- Fastens a camera to a quick-release plate, and stays on the plate when the camera is off.
- Datum: the underside of the plate's web, on the screw's axis; heights in mm, up positive.
- Web: 4 thick, with a slot 5.1 wide. One slot end is tapped 1/4-20, and the screw enters there from below. Afterwards it must turn and slide freely.
- Camera: 1/4-20 socket to ISO 1222, mouth at +4.7; the screw must reach 4 to 5 into it.
- Below the web: 5 of room down to the clamp's floor.
- Finger ring of 1.6 wire: its two ends lie on one line through the axis at −2 and point inwards, from 6.4 to 3 off the axis. They go 1 deeper while the ring is being closed, and must pivot.
- Torque: 1 N m by the ring, 1.5 N m by a 4 mm hexagon key; pull 1,200 N.
- Rain and salt spray. 20,000 a year.

The screw has to pass a thread once and then run free, so a plain neck sits between head and thread. At 4.8 mm it clears the slot by 0.3 mm, and at 4.4 mm long it outlasts the 4 mm web. The 6.35 mm thread above can't fall back through. It is 4.7 mm long, which puts the tip 4.4 mm into the socket, and a 1 mm chamfer helps it start.

The head is 12 mm across, to bear on both sides of the slot, and 4 mm high, which leaves 1 mm below it. Two eyes of 1.7 mm take the ring's ends. They are 4.2 mm deep, so the ends have their extra 1 mm for closing. A hexagon socket, 2.5 mm deep, takes the key.

Pull in the neck is 1,200 / 18.1 = 66 MPa, easy for stainless 304. That stands rain, but salt spray pits it, so the screw must be made of 316 instead, which is as strong. Cold heading and thread rolling suit 20,000 a year; the neck is turned and the eyes are drilled.

The model, in OpenSCAD:

```openscad
/* Camera screw. */

$fn = 96;

WEB = 4; // thickness of the plate's web
SMALL_D = 6.35;
THREAD_L = 4.7;
TIP_CHAMFER = 1;
SMALL_NECK = 4.8;
END_PLAY = 0.4;
SMALL_HEAD = 12;
HEAD_H = 4;
HEAD_R = 0.5;
EYE_SPAN = SMALL_HEAD; // across the eyes; a wider head would get two flats there
KEY = 4.05; // ISO 4762 socket for a 4 mm hexagon key, which passes the ring at 60 degrees
KEY_DEPTH = 2.5;
EYE_D = 1.7;
EYE_MOUTH = 2.4;
EYE_DEPTH = 4.2; // room for the ends to go 1 deeper as the ring is closed
NECK_L = WEB + END_PLAY;
thread_d = SMALL_D;
neck_d = SMALL_NECK;
head_d = SMALL_HEAD;
eps = 0.01;

module head_profile() {
    intersection() {
        offset(r = HEAD_R) offset(delta = -HEAD_R)
            translate([-head_d / 2, -HEAD_H]) square([head_d, HEAD_H]);
        translate([0, -2 * HEAD_H]) square([head_d, 3 * HEAD_H]);
    }
}

// Neck and threaded tip
module shank_profile() {
    translate([0, -eps]) square([neck_d / 2, NECK_L + 2 * eps]);
    translate([0, NECK_L])
        polygon([
            [0, 0],
            [thread_d / 2, 0],
            [thread_d / 2, THREAD_L - TIP_CHAMFER],
            [thread_d / 2 - TIP_CHAMFER, THREAD_L],
            [0, THREAD_L]
        ]);
}

// Countersunk at 90 degrees, going up from z = 0
module eye() {
    translate([0, 0, -eps]) {
        cylinder(d = EYE_D, h = EYE_DEPTH + eps);
        cylinder(r1 = EYE_MOUTH / 2 + eps, r2 = 0, h = EYE_MOUTH / 2 + eps);
    }
}

difference() {
    rotate_extrude() {
        head_profile();
        shank_profile();
    }

    if (head_d > EYE_SPAN)
        for (s = [1, -1])
            translate([0, s * (EYE_SPAN / 2 + head_d / 2), -HEAD_H / 2])
                cube([2 * head_d, head_d, HEAD_H + 2 * eps], center = true);

    // Key socket, and from each side an eye for the ring, which runs through into it
    translate([0, 0, -HEAD_H - eps])
        cylinder(d = KEY / cos(30), h = KEY_DEPTH + eps, $fn = 6);
    for (s = [1, -1])
        translate([0, s * EYE_SPAN / 2, -HEAD_H / 2])
            rotate([s * 90, 0, 0])
                eye();
}
```
